Design the toothed wheel that drives a rubber track, for a carrier working in mud, sand and grit. We need 200 a year.

The track has a 72 mm pitch and its cords run 14 mm outside the surface that rests on the wheel. Fifteen pitches make one turn. Its drive holes are 38 mm along the track and 28 across, through a 26 mm thick body with steel cores between them. The wheel sits on a hub with a 190 mm pilot and nine M10 screws on a 216 mm circle. Peak torque is 3000 N m in both directions. Depot mechanics change it on the machine.

Grit will wear the teeth long before they break, so I choose 450 HB wear plate. It is hard as delivered, and at 200 a year laser cutting needs no tooling and no hardening afterwards.

Plate 25 mm thick leaves 1.5 mm each side in the drive hole. The track rests at 15 × 72 / 2π - 14 = 157.9 mm radius. Teeth rise 19 mm and taper from 26 mm wide where the track rests to 14 at the tip. Their roots have a 4 mm radius. The hole sets that width: it is 38 mm on the straight, and as the steel cores tip toward each other round the wheel it closes there to 38 - 14 × 2π / 15 = 32 mm. With its radii a tooth is about 30 mm wide there, which leaves 1 mm each side. A tooth of 36 mm with 8 mm radii would be about 43 mm wide there and wouldn't go in.

The peak pull is 3000 / 0.172 = 17.5 kN. All on one tooth at half height, it gives 17,500 × 9.5 / 2817 = 59 MPa, which is little for this plate.

The pilot bore is milled to 190.1 and chamfered on both sides, so the wheel goes on either way round. The screw holes are drilled to 11 mm.

The part in CadQuery (millimetres):

```python
"""Sprocket."""

import math
import cadquery as cq

CLEAR = {3: 3.4, 4: 4.5, 5: 5.5, 6: 6.6, 8: 9, 10: 11, 12: 13.5, 20: 22}  # ISO 273 clearance holes
LINK = 72
TRACK_T = 46
CORD_AT = 14
HOLE_PHASE = 0.4  # links from the top of the sprocket to the first drive hole
SPROCKET_X, SPROCKET_Z, TEETH, SPROCKET_T, TOOTH_H = -718, 366, 15, 25, 19
SPROCKET_R = TEETH * LINK / (2 * math.pi) - CORD_AT
ROLLER_XS = (-622, -305, 12, 322, 600)
ROLLER_D = 130
ROLLER_Z = TRACK_T + ROLLER_D / 2
IDLER_X = 725
IDLER_Z = 325
IDLER_D = 270
HUB_D = 190
BOLT_CIRCLE = 216
SPROCKET_BOLTS = 9
HUB_TURN = 105

WHEELS = [((SPROCKET_X, SPROCKET_Z), SPROCKET_R), ((ROLLER_XS[0], ROLLER_Z), ROLLER_D / 2),
          ((ROLLER_XS[-1], ROLLER_Z), ROLLER_D / 2), ((IDLER_X, IDLER_Z), IDLER_D / 2)]
LEAVES = [math.atan2(b[1] - a[1], b[0] - a[0]) - math.acos((r - q) / math.dist(a, b)) for (a, r), (b, q) in zip(WHEELS, WHEELS[1:] + WHEELS[:1])]

tooth = (
    cq.Workplane("XY")
    .polyline([(-6, -14.9), (TOOTH_H, -7), (TOOTH_H, 7), (-6, 14.9)])  # 26 wide where the track rests: its holes close to 32 there
    .close()
    .extrude(SPROCKET_T)
    .val()
)
teeth = cq.Workplane("XY").polarArray(SPROCKET_R, 0, 360, TEETH).eachpoint(lambda loc: tooth.moved(loc))

wheel = (
    cq.Workplane("XY")
    .circle(SPROCKET_R - 0.1)
    .extrude(SPROCKET_T)
    .union(teeth)
    .edges("|Z")  # tips and roots of the teeth
    .fillet(4)
    .rotate((0, 0, 0), (0, 0, 1), math.degrees(LEAVES[-1]) + HOLE_PHASE * 360 / TEETH)
)
wheel = wheel.faces(">Z").workplane(origin=(0, 0, 0)).hole(HUB_D + 0.1)  # pilot on the wheel drive
wheel = wheel.edges("%CIRCLE").filter(lambda e: abs(2 * e.radius() - HUB_D) < 1).chamfer(0.4)
wheel = (
    wheel.faces(">Z")
    .workplane(origin=(0, 0, 0))
    .polarArray(BOLT_CIRCLE / 2, HUB_TURN, 360, SPROCKET_BOLTS)
    .hole(CLEAR[10])
)

result = wheel
```
